- Seals a cast cover on the side of a robot's forearm, to keep spatter and splashes from a toothed belt. One sits on each side, and one shape must serve both.
- Datum: the wrist centre; x forward, z up.
- Rim: a half round of radius 85 about the datum, with straight sides back to x −537 and 12 mm corners there. It is 4.8 mm wide, with a boss at each screw.
- Nine M5 screws: at x −345, −171 and −48, z ±74; at x 74, z 0; at x −524, z ±66.
- Pulleys 43 mm across cross the joint plane at the datum and at z −46: x −291 on one side, x −397 on the other.
- Splashes from outside, a little rubber dust within.
- 800 a year.

A bare 4.8 mm strip would be limp and hard to lay on a rim 622 mm long. I leave the gasket about 19 mm wide, so it keeps its shape and the nine screws place it. It is cut by laser from 1 mm NBR sheet, and the cover squeezes it to about 0.8.

The inner edge runs at z ±66, which leaves at least 5 mm of rubber inside each screw hole. The motor pulleys reach down to z −67.5 and would rub there, so the window bulges to z −73 around them and clears them by 5.5 mm. Both bulges are in every gasket, although each side needs only one. That way a single shape fits both sides. But the screw holes also fit with the gasket upside down, and a plain upper edge would then overlap a motor pulley by 1.5 mm and rub. So the window has the same two bulges in its upper edge, to z 73, and the gasket fits either way up.

CAD program (CadQuery, mm):

```python
"""Cover gasket, drawn flat: the origin is the wrist centre, x points forward, y is the brief's z, and z runs through the thickness."""

import math
import cadquery as cq

CLEAR = 5.5                                     # clearance holes of the M5 cover screws


def grid(xs, ys):
    return [(x, y) for x in xs for y in ys]


def wrap(*circles):
    """The outline of a band laid anticlockwise round circles (x, y, radius); a negative radius is a hollow."""
    angles = []
    for (x0, y0, r0), (x1, y1, r1) in zip(circles, circles[1:] + circles[:1]):
        angles.append(math.atan2(y1 - y0, x1 - x0) - math.acos((r0 - r1) / math.hypot(x1 - x0, y1 - y0)))

    band = cq.Workplane("XY")
    for k, (x, y, r) in enumerate(circles):
        turn = (angles[k] - angles[k - 1]) % (2 * math.pi)
        if r < 0:
            turn -= 2 * math.pi
        start, middle, end = (
            (x + r * math.cos(a), y + r * math.sin(a))
            for a in (angles[k - 1], angles[k - 1] + turn / 2, angles[k])
        )
        band = band.lineTo(*start) if k else band.moveTo(*start)
        band = band.threePointArc(middle, end)
    return band.close()


SIDE_HALF = 85
SIDE_REAR = -537
GASKET_T = 1
COVER_SCREWS = [*grid((-345, -171, -48), (-74, 74)), (74, 0), *grid((-524,), (-66, 66))]
BELT_PITCH = 5
BEND_BELT, TWIST_BELT, PULLEY_TEETH = 710, 920, 24  # both belts run 1:1
WRIST_MOTOR_Z = -46                             # height of the motor pulleys


def motor_x(belt):
    """Where a stock belt puts its motor."""
    centres = (belt - BELT_PITCH * PULLEY_TEETH) / 2
    return -round(math.sqrt(centres ** 2 - WRIST_MOTOR_Z ** 2), 1)


def side_outline(corner=12):
    x, y = SIDE_REAR + corner, SIDE_HALF - corner
    return wrap((0, 0, SIDE_HALF), (x, y, corner), (x, -y, corner))


def gasket_window():
    """The opening of a cover's gasket keeps clear of the screws, and of the motor pulleys either way up."""
    below = [circle for x in (motor_x(TWIST_BELT), motor_x(BEND_BELT))
             for circle in ((x - 42, -76, -10), (x, WRIST_MOTOR_Z, 27), (x + 42, -76, -10))]
    above = [(x, -y, r) for x, y, r in reversed(below)]  # for a gasket that is laid upside down
    return wrap((0, 0, 66), *above, (-503, 54, 12), (-503, -54, 12), *below)


screw_holes = cq.Workplane("XY").pushPoints(COVER_SCREWS).circle(CLEAR / 2).extrude(GASKET_T)

result = (
    side_outline().extrude(GASKET_T)
    .cut(gasket_window().extrude(GASKET_T))
    .cut(screw_holes)
)
```
